Between the elbow reducer's hub and the link of a robot arm 1 mm is kept free for a piece with which the fitter levels the hand's path, by some tenths of a millimetre across the joint. Both faces are 168 mm across, the link's in a recess of that size with a 100 mm opening in its middle; counted from an 8 mm clocking pin on a 145 mm circle, twelve M8 screws stand on the same circle from 15 degrees on, every 30. The joint carries a tilting moment of about 2 kN m in clean-room air, and with two arms on each robot 240 pieces are needed a year.

Levelling calls for a taper that differs from arm to arm, so the piece starts as a flat ring that the fitter grinds. A taper of 0.1 mm across it tilts the arm by 0.6 mm for each metre of reach.

- **Material:** 1 mm stainless 304, laser cut. It needs no coating, which grinding would remove.
- **Outside:** 166 mm, so it drops into the recess with 1 mm all round.
- **Inside:** 121 mm, which leaves 12 mm inside the screw circle and less face to grind.
- **Holes:** thirteen of 9 mm, for twelve screws and the pin, all with play, because the recess and the pin do the locating.
- **Pressure:** at 15 kN a screw the ring carries 180 kN on 9,300 mm², 19 MPa. The tilting moment changes that by about 7 MPa at the rim, so the joint stays closed.

The part in build123d (millimetres):

```python
"""Elbow shim."""

import math
from collections import namedtuple
from build123d import *

CLEAR = {3: 3.4, 4: 4.5, 5: 5.5, 6: 6.6, 8: 9, 10: 11, 12: 13.5, 16: 17.5, 20: 22}
PIN = 8
UP = Rot(0, 0, 0)
ADD = Mode.ADD
CUT = Mode.SUBTRACT


def ring(d, count, start=0, centre=(0, 0)):
    turns = [math.radians(start + 360 * k / count) for k in range(count)]
    return [(centre[0] + d / 2 * math.cos(a), centre[1] + d / 2 * math.sin(a)) for a in turns]


def at(points, z, way=UP):
    return [Pos(x, y, z) * way for x, y in points]


Unit = namedtuple("Unit", "moment flange flange_t circle back back_t hub hub_top hub_circle screw count shaft bore ends pulley_screw kg")
ELBOW = Unit(2850, 221, 25, 200, 176, 20, 168, 64, 145, 8, 12, 76, 60, (-27, 129), 4, 15.5)
SHIM_T = 1


def disc(d, z0, z1, centres=((0, 0),), mode=ADD):
    with Locations(*at(centres, (z0 + z1) / 2)):
        Cylinder(d / 2, abs(z1 - z0), mode=mode)


def peg(places, d, length, mode=ADD):
    """A cylinder from each place along its -z."""
    with Locations(*places):
        Cylinder(d / 2, length, align=(Align.CENTER, Align.CENTER, Align.MAX), mode=mode)


def hole(places, d, depth):
    peg(places, d, depth, CUT)


def hub_holes(unit, centre=(0, 0)):
    return ring(unit.hub_circle, unit.count, 180 / unit.count, centre)


def hub_pin(unit, centre=(0, 0)):
    """Clocks what the hub carries."""
    return ring(unit.hub_circle, 1, 0, centre)


unit = ELBOW

with BuildPart() as part:
    disc(unit.hub - 2, 0, SHIM_T)
    disc(unit.hub_circle - 24, 0, SHIM_T, mode=CUT)
    hole(at(hub_holes(unit), SHIM_T), CLEAR[unit.screw], SHIM_T)
    hole(at(hub_pin(unit), SHIM_T), CLEAR[PIN], SHIM_T)

result = part.part
```
